- Job: turns the roller brush of a sweeping machine from its belt pulley. The brush slides off by hand, sideways.
- Datum: outer face of the side plate, outward positive, all on one axis.
- Bearing: bore 15, from −4.8 to 8.2; its inner ring must sit tight.
- Pulley: bore 15, from 12 to 40, for a parallel key 5 × 5 × 22, with a set screw at 17 that presses on the key.
- Brush: hexagon socket 19.2 across flats, open at −15, floor at −60.3.
- Load: 2.4 N m, peaks of 4.8 N m, at 700 rpm.
- Surroundings: dust and damp.
- Quantity: 200 a year.

The stub has to drive a loose socket at one end and a keyed pulley at the other, with a pressed bearing between. Hexagon bar of 19 across flats gives the brush end its finished flats, so only the journal and the tip are turned. Stainless 303 resists the damp and cuts freely.

The hexagon runs from −60 to −4.8. That puts 45 mm inside the socket, and its end is the bearing's shoulder. A tapered tip, 14 mm across at the end, finds the socket when the brush is pushed on blind.

The 15 mm journal ends at 40, flush with the pulley. The keyway is 3 deep and runs from 14 to 36, so the set screw at 17 lands on the key. At 4.8 N m the key carries 4,800 / 7.5 = 640 N on about 3 × 17 mm, or 13 MPa. Torsion in the plain journal is 7 MPa.

The model, in CadQuery:

```python
"""Drive stub."""

import math
import cadquery as cq

PLATE_T = 5
HEX_AF = 19
JOURNAL_D = 15
STUB_REACH = 60
BELT_W = 15

BEARING_W = 13
BEARING_FACE = 8.2
PULLEY_GAP = PLATE_T + 12
DRIVE_REACH, KEY_L, KEY_IN = PULLEY_GAP + 13 + BELT_W, 22, 13
KEY_AT = PULLEY_GAP + KEY_IN  # each key lies under its pulley's set screw
DRIVE_STUB = (STUB_REACH, DRIVE_REACH - PLATE_T)
PARALLEL_KEYS = {JOURNAL_D: (5, 2)}  # DIN 6885: width, and height over the shaft


def roller_stub(reach, end):
    """A hexagon with a tapered tip for the brush, and a journal that is pressed into its bearing."""
    shoulder = BEARING_FACE - BEARING_W
    tip = (
        cq.Workplane("XZ")
        .polyline([(7, -reach), (12, -reach), (12, 8 - reach)])
        .close()
        .revolve(360, (0, 0, 0), (0, 1, 0))
    )
    journal = (
        cq.Workplane("XY", origin=(0, 0, shoulder))
        .circle(JOURNAL_D / 2)
        .extrude(end - shoulder)
        .faces(">Z")
        .chamfer(0.8)
    )
    return (
        cq.Workplane("XY", origin=(0, 0, -reach))
        .polygon(6, HEX_AF / math.cos(math.radians(30)))
        .extrude(reach + shoulder)
        .cut(tip)
        .union(journal)
    )


width, rise = PARALLEL_KEYS[JOURNAL_D]
key_floor = JOURNAL_D / 2 + rise - width
keyway = (
    cq.Workplane("YZ", origin=(key_floor, 0, KEY_AT - PLATE_T))
    .slot2D(KEY_L, width, 90)
    .extrude(JOURNAL_D - key_floor)
)

result = roller_stub(*DRIVE_STUB).cut(keyway)
```
